- Purpose: closes the electronics end of a robot joint, and comes off for every repair.
- Datum: the crossing of the joint's axis and its side port's axis; heights run along the joint's axis.
- Housing rim: 86 outside, 81 inside, on a plane leaning 16°. It lies at 33 on the axis, lowest opposite the port.
- A foam strip 2.5 thick and 2 wide is stuck on the rim, 85.2 across its outside. It seals when squeezed to about 1.75.
- Three posts with M3 threads end at height 50.6, at radius 36, at 60°, 180° and 300° from the port. The screws are M3 x 5, with sealant under heads 5.6 across and 1.7 high, which must not stand out.
- Wires inside rise to 53.9.
- People work beside it: no sharp edges. Splashes, knocks, daily wiping with alcohol.
- Quantity: 3,000 a year.

Polypropylene stands alcohol and takes knocks without cracking, and 3,000 a year justify a mould. The mould parts on the slanted rim, and the sides have 1° of draft.

The wall is 1.8 mm. With the top at 56 mm, the ceiling lies at 54.2, just above the wires.

Three bosses stand directly on the posts. They set the height of the lid, so the foam is squeezed to 1.75 mm as long as the screws don't crush the bosses. Tighten them to 0.2 N m: each head then presses with about 330 N, or 21 MPa, and polypropylene yields at about 30 MPa.

Each screw sits in a notch 6.6 mm wide that leaves its head 1.9 mm below the top. The notches run out through the rounded crown and widen upward by 10°, so they need no slides in the mould, and their edges are rounded.

A rebate inside the rim clears the foam. It would leave almost no wall outside it, so a bead stands out 0.9 mm there and makes the lip 1 mm thick.

Left bare, the lip's lower outer edge would be a sharp corner, about 72° opposite the port, and it stands 0.9 mm outside the housing. So this edge has a radius of 0.5 mm, cut in the half of the mould that forms the inside, and the edges of the rib and label pad, which stand out 0.4 mm, have 0.2 mm.

CAD program (CadQuery, mm):

```python
"""Lid size 2."""

import math
import cadquery as cq

LID_WALL, LID_DRAFT = 1.8, 1
BEAD_H, BEAD_OUT = 3.2, 0.9
LID_POCKET, POCKET_DRAFT, POCKET_BLEND = 6.6, 10, 0.8
LID_GAP = 0.6  # between the lid's lip and the rim
LIP_EDGE, STRIP_EDGE, STRIP_CORNER = 0.5, 0.2, 0.5  # rounded for the hands
GASKET_SQUEEZED = 1.75
END_PLATE_T = 7.5
POST_ANGLES = (60, 180, 300)  # from the side port
BOARD_POST, SPACER_H, PLATE_POST, LID_POST = 10, 3, 8, 5
BOARD_T = 1.6
SINK_T = 3
GUIDE_T = 1
BOARD_TOP = BOARD_POST + BOARD_T
SINK_Z = BOARD_TOP + SPACER_H
SINK_TOP = SINK_Z + SINK_T
GUIDE_Z = SINK_TOP + PLATE_POST
POST_TOP = GUIDE_Z + GUIDE_T + LID_POST
CLEARANCE = {2: 2.4, 2.5: 2.9, 3: 3.4, 4: 4.5, 6: 6.6}


def joint_size(**sizes):
    """A joint's own frame: z runs from the output to the lid, x to the side port, and the two axes meet in the origin."""
    s = type("JointSize", (), sizes)
    s.r = s.d / 2
    s.back = s.seat_z + END_PLATE_T
    s.post_r = s.r - 7
    s.rim_low = s.rim - s.r * math.tan(math.radians(s.tilt))
    return s


SIZE_2 = joint_size(d=86, top=56, rim=33, tilt=16, crown=9, seat_z=11.5)  # base and shoulder


def posts(s, z=0, out=0):
    return cq.Workplane("XY", origin=(0, 0, z)).polarArray(
        s.post_r + out, POST_ANGLES[0], 360, len(POST_ANGLES)
    )


def rim_plane(s, above=0):
    """The slanted face between housing and lid."""
    tilt = math.radians(s.tilt)
    return cq.Plane(
        origin=(0, 0, s.rim + above),
        xDir=(math.cos(tilt), 0, math.sin(tilt)),
        normal=(-math.sin(tilt), 0, math.cos(tilt)),
    )


def rim_ellipse(s, above, r):
    """A slanted ellipse that is round when seen from the top."""
    return cq.Workplane(rim_plane(s, above)).ellipse(r / math.cos(math.radians(s.tilt)), r).val()


def lid_body(s, out, top, radius):
    """The lid's drafted side, standing out by so much, up to a top with a round edge."""
    low = s.rim_low - 2
    draft = math.radians(LID_DRAFT)
    wide = s.r + 0.1 + out
    narrow = wide - (top - low) * math.tan(draft)
    t = radius * math.tan((math.pi / 2 - draft) / 2)  # from the corner to the ends of its arc
    return (
        cq.Workplane("YZ")
        .moveTo(0, low)
        .lineTo(wide, low)
        .lineTo(narrow + t * math.sin(draft), top - t * math.cos(draft))
        .tangentArcPoint((narrow - t, top), relative=False)
        .lineTo(0, top)
        .close()
        .revolve(360, (0, 0, 0), (0, 1, 0))
    )


def lid_notches(s, width, above=0):
    """Round each screw, and out through the crown."""
    return (
        posts(s, s.back + POST_TOP + above, 5)
        .slot2D(10 + width, width)
        .extrude(6, taper=-POCKET_DRAFT)
    )


def lid_outside(s):
    shoulder, rib_top = s.top - s.crown, s.back + POST_TOP + LID_WALL - POCKET_BLEND

    bead = cq.Solid.makeLoft(
        [
            rim_ellipse(s, above, r)
            for above, r in ((0, s.r + BEAD_OUT), (BEAD_H, s.r + BEAD_OUT - 0.1), (BEAD_H + 2, s.r - 1.2))
        ],
        True,
    )

    # a rib up to the screw's notch and a label pad, on the deep side
    flat = (
        cq.Sketch()
        .polygon([(-1.8, 0), (1.8, 0), (0.7, rib_top), (-0.7, rib_top), (-1.8, 0)])
        .polygon([(4, 0), (0.2 * s.d, 0), (0.2 * s.d - 1, shoulder - 7), (5, shoulder - 7), (4, 0)])
        .vertices()
        .fillet(STRIP_CORNER)
    )
    strips = (
        cq.Workplane("YZ")
        .placeSketch(flat)
        .extrude(-s.d)
        .intersect(lid_body(s, 0.4, s.top + 0.4, s.crown + 0.4))
    )
    strips = (
        strips.edges()
        .filter(lambda e: e.positionAt(0.5).x < -0.8 * s.r and e.geomType() != "CIRCLE")
        .fillet(STRIP_EDGE)  # runs on round the top by itself
    )

    def at_post(edge):
        c = edge.Center()
        return any(
            math.hypot(c.x - s.post_r * math.cos(a), c.y - s.post_r * math.sin(a)) < LID_POCKET
            for a in map(math.radians, POST_ANGLES)
        )

    lid = lid_body(s, 0, s.top, s.crown).cut(lid_notches(s, LID_POCKET, LID_WALL))
    lid = lid.faces(">Z or %TORUS").edges().filter(at_post).fillet(POCKET_BLEND)
    below = cq.Workplane(rim_plane(s, LID_GAP)).rect(3 * s.d, 3 * s.d).extrude(-s.d)
    lid = lid.union(strips).union(bead).cut(below)
    return (
        lid.faces(cq.selectors.DirectionMinMaxSelector(rim_plane(s).zDir, directionMax=False))
        .edges()
        .fillet(LIP_EDGE)  # the lip's lower outer edge
    )


def lid_room(s):
    """The hollow of the lid, less three bosses that stand on the posts, with their screw holes, and the gasket's rebate."""
    stretch = 1 / math.cos(math.radians(s.tilt))
    rebate = cq.Solid.extrudeLinear(
        rim_ellipse(s, GASKET_SQUEEZED * stretch, s.r - 0.1), [], cq.Vector(0, 0, -GASKET_SQUEEZED)
    )
    return (
        lid_body(s, -LID_WALL, s.top - LID_WALL, s.crown - LID_WALL)
        .cut(lid_notches(s, LID_POCKET + 3))
        .union(posts(s, s.back + POST_TOP).circle(CLEARANCE[3] / 2).extrude(LID_WALL))
        .union(rebate)
    )


s = SIZE_2

result = lid_outside(s).cut(lid_room(s))
```
